Needed: 80,000 pivots a year for the guide links of a claw. Each must let its plates swing freely and never loosen.

Stack from the head down: a link, a nylon washer, 5 mm of finger plates (at the base, 5.1 mm of plate and bush), another washer, another link. The links are 2.5 mm thick. The washers are 0.5 mm and grip the pivot with a 3.9 mm bore. The links, the finger plates and the bush have reamed 4 mm holes, chamfered 0.3 mm at the upper mouth.

The stack varies. Each of the four plates may be 0.1 mm over its thickness and carry up to 0.1 mm of powder on each face; each washer may add 0.05 mm. An M3 lock nut, 4 mm high, closes the lower end and is driven tight by machine.

The two links pull with up to 129 N in all, against the plates in the middle, and the upper one may take nearly all of it. Play in the holes shows five times larger at the jaws. Greased once, for life.

A tight nut and free plates call for a shoulder screw. The nut seats on the shoulder's end, and the plates run on the shoulder, not on a thread.

The shoulder must outlast the thickest stack: 11 mm nominal, plus 0.4 for sheet, 0.8 for powder and 0.1 for washers, makes 12.3 mm. Heading scatters by 0.1 mm, so it is 12.4 mm long. It is ground to 3.96 mm, for 0.04 mm of play in the holes and a firm hold in the washers.

At this number the blank is cold headed from 23MnB4, the thread rolled, and the screw hardened and ground. The pan head is 5 mm wide, with a straight-walled cross recess for the header's punch. A 2.3 mm neck under the shoulder lets the nut run right up to its seat.

The whole is 17.5 mm under the head, so 1.1 mm of thread shows below the nut.

CAD program (build123d, mm):

```python
"""Pivot screw. At each end of a pair of guide links."""

import math
from build123d import *

PLATE = 2.5
M3 = 3
PIVOT_HOLE = 4  # reamed and left bare; it runs greased on a screw's ground shoulder
EDGE = 0.3  # chamfer at the mouth of the plates' holes; the fillet under the head stays inside it
EAR_Z = 26.6
EAR_THICK = 2.5
CASE_SCREW_HEAD = (3.4, 1.4)
PIVOT_PLAY = 0.04
PIN_D = PIVOT_HOLE - PIVOT_PLAY
PIN_EDGE = 0.1  # small, as the shoulder's end is the nut's seat
NECK_D, NECK = 2.3, 0.6  # thread relief under the shoulder
FACE_GAP = 0.15  # at each running face: room for 0.06 to 0.1 of powder on every plate, and end play
SHEET_SCATTER, SHOULDER_SCATTER = 0.1, 0.1  # each way, of a plate's thickness (EN 485-4) and of a headed shoulder's length
PILLAR_LENGTH = 9
WASHER = 0.5
PAN_HEAD, PAN_CROWN_R = (5, 1.9), 1.1
CROSS_SPAN, CROSS_WIDTH, CROSS_DEPTH = 2.8, 0.7, 1.4  # of the shoulder screws: straight walls for the header's punch
CROSS_CONE = (1.8, 0.6)  # the funnel in the middle of the cross, at its mouth and its floor
PIVOT_SCREW = 17.5
SERVO_Z = CASE_SCREW_HEAD[1]
PILLAR_Z = SERVO_Z + EAR_Z + EAR_THICK
BASE_Z = PILLAR_Z + PILLAR_LENGTH
FINGER_TOP = BASE_Z + 2 * PLATE
UPPER_LINK_Z = FINGER_TOP + WASHER + 2 * FACE_GAP
LOWER_LINK_Z = BASE_Z - WASHER - 2 * FACE_GAP - PLATE
LINK_STACK = UPPER_LINK_Z + PLATE - LOWER_LINK_Z + 2 * FACE_GAP
LINK_SHOULDER = LINK_STACK + 4 * SHEET_SCATTER + SHOULDER_SCATTER  # four plates at the knuckle; two pitches stand out of the nut
LINK_STEPS = [(PIN_D, LINK_SHOULDER)]


def at_points(vertices, points):
    return [v for v in vertices if any(math.dist((v.X, v.Y), p) < 0.01 for p in points)]


def cross_points():
    """The outline of the shoulder screws' cross recess."""
    half, tip = CROSS_WIDTH / 2, CROSS_SPAN / 2
    arm = [(tip, -half), (tip, half), (half, half)]
    return [(c * x - s * y, s * x + c * y) for c, s in ((1, 0), (0, 1), (-1, 0), (0, -1)) for x, y in arm]


steps = LINK_STEPS

radius, height = PAN_HEAD[0] / 2, PAN_HEAD[1]
lead, end = M3 / 8, steps[-1][1]
plain, start = [], 0
for diameter, depth in steps:
    plain += [(diameter / 2, -start), (diameter / 2, PIN_EDGE - depth), (diameter / 2 - PIN_EDGE, -depth)]
    start = depth
with BuildPart() as screw:
    with BuildSketch(Plane.XZ) as profile:
        Polygon((0, height - CROSS_DEPTH), (CROSS_CONE[1] / 2, height - CROSS_DEPTH), (CROSS_CONE[0] / 2, height), (radius, height), (radius, 0),
                *plain, (NECK_D / 2, -end), (NECK_D / 2, -end - NECK), (M3 / 2, -end - NECK),
                (M3 / 2, lead - PIVOT_SCREW), (M3 / 2 - lead, -PIVOT_SCREW), (0, -PIVOT_SCREW), align=None)
        fillet(at_points(profile.vertices(), [(radius, height)]), PAN_CROWN_R)
        fillet(at_points(profile.vertices(), [plain[0]]), EDGE - PIN_EDGE)
    revolve(axis=Axis.Z)
    with BuildSketch(Plane.XY.offset(height)):
        Polygon(*cross_points(), align=None)
    extrude(amount=-CROSS_DEPTH, mode=Mode.SUBTRACT)

result = screw.part
```
